- Keeps coolant from creeping in round a small electrical socket on the side of a robot's forearm.
- The socket stands in a flat-floored oval pocket of a plastic cover, 23 x 16 mm with round ends.
- Its hole in the pocket's floor is 8.2 mm wide and lies 4 mm from the pocket's middle, along the length.
- The socket has an 8 mm thread and a flange only 10 mm across. A nut behind the cover's 2 mm floor pulls it down.
- Oily coolant mist, 5 to 40 °C.
- It must not turn or creep out while the nut is tightened.
- Quantity: 1,200 a year.

The socket's flange overlaps its thread by only 1 mm all round, so the sealing ring is narrow and must be fairly firm. Soft foam would be squeezed out from under it. I use solid NBR sheet, which stands oil, 1 mm thick. The nut draws it down to about 0.8 mm.

A loose washer could turn with the flange. The mat instead fills the whole oval, 22.4 x 15.4 mm, with 0.3 mm of room at the edge. Its shape keeps it from turning and puts the 8 mm hole over the one in the cover.

That hole fits the thread without play, so the rubber also closes on it. The piece is flat, and one stroke of a steel-rule die makes outline and hole together.

The part in FreeCAD (millimetres):

```python
"""Outlet mat. Origin: the wrist's axis, on the level of the pocket's floor; the pocket's middle lies at x = 61."""

import FreeCAD as App
import Part
from FreeCAD import Vector

MAT = 1
OUTLET_X = 61
OUTLET_LONG = 23
OUTLET_HIGH = 16
OUTLET_SOCKET = OUTLET_X - 4


def outlet_outline(inset=0):
    """The outlet's closed line, two half circles and their tangents, drawn in by inset."""
    reach = (OUTLET_LONG - OUTLET_HIGH) / 2
    r = OUTLET_HIGH / 2 - inset
    left, right = OUTLET_X - reach, OUTLET_X + reach
    return Part.Wire([
        Part.LineSegment(Vector(left, -r, 0), Vector(right, -r, 0)).toShape(),
        Part.Arc(Vector(right, -r, 0), Vector(right + r, 0, 0), Vector(right, r, 0)).toShape(),
        Part.LineSegment(Vector(right, r, 0), Vector(left, r, 0)).toShape(),
        Part.Arc(Vector(left, r, 0), Vector(left - r, 0, 0), Vector(left, -r, 0)).toShape(),
    ])


edge = outlet_outline(0.3)
hole = Part.makeCylinder(8 / 2, MAT, Vector(OUTLET_SOCKET, 0, 0))

piece = Part.Face(edge).extrude(Vector(0, 0, MAT)).cut(hole)

result = piece.Solids[0]
Part.show(result)
```
